Background: a 24 V power supply can only be screwed from below, but a technician must be able to take it out of the machine from above. An adapter goes between the supply and the electrical plate.

- Supply: 129 by 97 by 30 mm, 340 g. Four M3 threads at 105 by 77 mm, centred; a screw may enter no more than 2 mm.
- Electrical plate below: 2 mm thick, with 10 mm holes under those four threads and M4 nuts at 56.5 mm either side of the centre, across the supply's width.
- The supply's case must have a conducting path to the plate.
- Inside a dry, ventilated base. 300 a year.

The adapter is a flat plate that stays on the supply and shows an ear on each long side, where a screwdriver reaches from above. The plate is 129 by 129 mm, so each ear stands out 16 mm. That leaves about 4 mm between the M4 screw head and the supply's case.

Thickness follows from the screw: a stock M3 by 4 through 2 mm of sheet enters 2 mm. That is the whole of what is allowed, and a screw 0.24 mm too long in a sheet 0.1 mm too thin would enter 2.3 mm. So a plain M3 washer, 0.5 mm thick, must go under each head: the screw then enters 1.5 mm, and 1.9 mm at worst. The button head, 1.65 mm high, and its washer, 7 mm wide, go into the 10 mm holes of the plate below. They stand 0.15 mm out under it, where over 10 mm are free, so the adapter lies flat.

Galvanised sheet DX51D needs no paint, and its bare zinc conducts to the plate. The part is laser-cut with 5 mm corners, four 3.4 mm holes and two 4.5 mm holes, and needs no bending.

CAD program (build123d, mm):

```python
"""Logic carrier."""

from build123d import *

SIDES = (-1, 1)
UP = (0, 0, 1)
RIGHT = (1, 0, 0)
REAR = (0, 1, 0)
CLEAR = {3: 3.4, 4: 4.5, 5: 5.5, 6: 6.6, 8: 9}  # clearance holes
SHELL_T = 2
SUPPLIES = {  # place, size, distances between the holes, their thread, how deep a screw may enter
    "Main": ((-10, 12), (225, 124, 41), (150, 50), 4, 4),
    "Logic": ((-250, -125), (129, 97, 30), (105, 77), 3, 2),
}
CARRIER_EAR = 16


def square(a, b=None, at=(0, 0)):
    """The four corners of a bolt pattern."""
    return [(at[0] + i * a / 2, at[1] + k * (b or a) / 2) for i in SIDES for k in SIDES]


def span(size, middle=0):
    return middle - size / 2, middle + size / 2


def on(points, z):
    return [(x, y, z) for x, y in points]


def pegs(points, way, d, length, mode=Mode.ADD):
    with Locations(*[Plane(p, z_dir=way) for p in points]):
        Cylinder(d / 2, length, align=(Align.CENTER, Align.CENTER, Align.MIN), mode=mode)


def holes(points, way, d, depth):
    """Holes from the points along way. One of a thread's size is tapped."""
    pegs(points, way, d, depth, Mode.SUBTRACT)


def outline(*corners):
    """A polygon; a corner's third number is its radius."""
    with BuildSketch() as sketch:
        Polygon(*[c[:2] for c in corners], align=None)
        for x, y, radius in [c for c in corners if len(c) > 2]:
            fillet(sketch.vertices().sort_by_distance((x, y, 0))[0], radius)
    return sketch.sketch


def rounded(xs, ys, radius):
    return outline((xs[0], ys[0], radius), (xs[1], ys[0], radius), (xs[1], ys[1], radius), (xs[0], ys[1], radius))


def prism(sketch, axis, ends, mode=Mode.ADD):
    """Extrudes a sketch between two places on an axis. The sketch lies in the other two, in the order x, y, z."""
    plane, way = {"x": (Plane.YZ, RIGHT), "y": (Plane.XZ, REAR), "z": (Plane.XY, UP)}[axis]
    extrude(Pos(Vector(way) * min(ends)) * (plane * sketch), amount=max(ends) - min(ends), dir=way, mode=mode)


name = "Logic"

_, (length, width, _), pitches, thread, _ = SUPPLIES[name]
with BuildPart() as plate:
    prism(rounded(span(length), span(width + 2 * CARRIER_EAR), 5), "z", (0, SHELL_T))
    holes(on(square(*pitches), 0), UP, CLEAR[thread], SHELL_T)
    holes([(0, side * (width + CARRIER_EAR) / 2, 0) for side in SIDES], UP, CLEAR[4], SHELL_T)

result = plate.part
```
